Two batteries of 11 kg, each 238 long and 129 wide, stand end to end in the well of a driverless vehicle, and something must carry them and close the well at both ends. The well's side walls are 150 mm apart and reach down to 23 above the floor, the deck opening over it is 482 long, and a rubber pad of 476 x 146 x 3 lies under the batteries. Two battery leads leave over the front end, the lower one with its underside 144.5 above the floor. Worst is a collision, when both batteries push on one end with about 420 N. The vehicle is over its mass budget, and 60 are built a year.

Floor and ends make one U, laser-cut from 3 mm S235 and folded twice, then welded between the side walls. That needs no tool of its own at 60 a year.

The inside is 482 long, as the deck opening, which leaves 6 mm over the batteries' 476. The ends rise to 135, so the leads pass above them. Held at both side walls, an end sees 420 x 150/8 = 7.9 Nm over a section of 106 x 3 mm, about 50 MPa.

The underside is at 26, 3 above the walls' lower edge, which gives the weld a corner. The floor only spreads 216 N under a pad, so it can lose metal: fourteen 40 mm holes at 64 pitch take out 0.4 kg and leave 24 mm between them.

The model, in OpenSCAD:

```openscad
// Battery tray. Floor and ends of the well; the battery leads pass over the front end.

$fn = 96;

STOUT = 3;  // battery well, gussets and electrics plate
STOUT_R = 3;  // its inner bend radius
WELL_W = 150;
WELL_L = 482;
WELL_END_Z = 135;
TRAY_Z = 26;
TRAY_HOLE = 40;  // lighten the floor under the pad
TRAY_HOLE_PITCH = 64;
TRAY_HOLE_COUNT = [2, 7];
eps = 0.1;

// A trough with round bottom corners, r about the centres of the bends.
module trough(r, top) {
    bend_y = WELL_L / 2 - STOUT_R;
    bend_z = TRAY_Z + STOUT + STOUT_R;
    hull() {
        for (side = [-1, 1])
            translate([side * bend_y, bend_z])
                circle(r);
        translate([-bend_y - r, bend_z])
            square([2 * (bend_y + r), top - bend_z]);
    }
}

// The section of the bent sheet.
module folded() {
    difference() {
        trough(STOUT_R + STOUT, WELL_END_Z);
        trough(STOUT_R, WELL_END_Z + eps);
    }
}

module tray() {
    difference() {
        rotate([90, 0, 90])
            linear_extrude(WELL_W, center = true)
                folded();
        for (i = [0 : TRAY_HOLE_COUNT[0] - 1], j = [0 : TRAY_HOLE_COUNT[1] - 1])
            translate([
                (i - (TRAY_HOLE_COUNT[0] - 1) / 2) * TRAY_HOLE_PITCH,
                (j - (TRAY_HOLE_COUNT[1] - 1) / 2) * TRAY_HOLE_PITCH,
                TRAY_Z - eps
            ])
                cylinder(h = STOUT + 2 * eps, d = TRAY_HOLE);
    }
}

tray();
```
